On each side of a crawler's swivelling camera, this short journal links the camera to its bearing. The bottom of the camera's socket, 15 mm wide and 3 deep, is the datum. A lip seal for a 15 mm shaft runs from 4.5 to 7.5 mm, then a 15 × 24 × 5 mm ball bearing up to 12.5 mm. At 13.5 mm a pulley or a magnet ring sits on top. Two M2 screws, 5 mm to each side of the axis, pass from there into the camera, and on one side six thin wires must run through the middle. The joint turns ±90° with up to 0.5 N m, and one side may carry up to 225 N when the camera strikes something. Outside the seal is gritty water, inside dry gas. 240 pieces a year.

The seal's lip decides the material: grit caught under it would score a soft shaft, so this is stainless 420, turned, hardened and ground.

One diameter, 14.97 mm, serves socket, seal and bearing, and can be ground in one pass. The load would allow far less. What fills the section are the 5 mm bore for the wires and a 2.2 mm screw hole on each side, with 1.4 mm of metal to the bore and to the outside, and 0.65 under the O-ring's groove.

A groove for a 1 mm O-ring lies in the part that enters the camera's socket, so water can't creep in past the joint. At the other end a 17.5 mm collar, 1 mm thick, rests on the bearing's inner ring and gives the pulley or magnet ring a seat.

The piece goes in from outside, through bearing and seal, once the camera hangs in place. The two long screws then clamp everything to the camera, and carry 0.5 / 0.01 = 50 N each.

The model, in build123d:

```python
"""Trunnion."""

from build123d import *

UP = (0, 0, 1)
SIDES = (-1, 1)  # right, left
GROOVE = {1: (1.4, 0.75), 1.5: (2.1, 1.15), 2: (2.7, 1.55)}  # O-ring cord: width and depth of its groove
BEARINGS = {"6002": (15, 32, 9), "6802": (15, 24, 5), "6803": (17, 26, 5), "6804": (20, 32, 7), "6900": (10, 22, 6), "6904": (20, 37, 9), "7000": (10, 26, 8)}  # ISO 15
TRUNNION_BEARING_Z = 31
TRUNNION_Z = 23.5
TRUNNION_SCREW_X = 5
TRUNNION_BORE = 5
PULLEY_Z = 37


def facing(point, out, x_dir=None):
    """The place at a point whose z points along out."""
    return Plane(point, x_dir=x_dir, z_dir=out).location


def at(points, out):
    return Locations(*[facing(point, out) for point in points])


def half_section(*corners):
    """A turned piece's section from its corners: (diameter, z), with a third number for a chamfer or, negative, a radius."""
    with BuildSketch(Plane.XZ) as section:
        Polygon(*[(d / 2, z) for d, z, *_ in corners], align=None)
        for d, z, *edge in corners:
            if edge:
                corner = section.vertices().sort_by_distance((d / 2, z, 0))[0]
                chamfer(corner, edge[0]) if edge[0] > 0 else fillet(corner, -edge[0])
    return section.sketch


def gland(d, z, cord=1.5):
    """Corners of an O-ring groove in a spigot of diameter d, in rising z."""
    width, depth = GROOVE[cord]
    root = round(d, 0) - 2 * depth
    return (d, z - width / 2), (root, z - width / 2), (root, z + width / 2), (d, z + width / 2)


def plain_holes(points, out, d, depth):
    with at(points, out):
        Hole(d / 2, depth)


d, _, width = BEARINGS["6802"]
neck, top = TRUNNION_BEARING_Z + width - TRUNNION_Z, PULLEY_Z - TRUNNION_Z
with BuildPart() as trunnion:
    revolve(half_section((TRUNNION_BORE, 0, 0.3), (d - 0.03, 0, 0.3), *gland(d - 0.03, 1.5, 1), (d - 0.03, neck), (17.5, neck), (17.5, top), (TRUNNION_BORE, top, 0.3)), Axis.Z)
    plain_holes([(side * TRUNNION_SCREW_X, 0, top) for side in SIDES], UP, 2.2, top)

result = trunnion.part
```
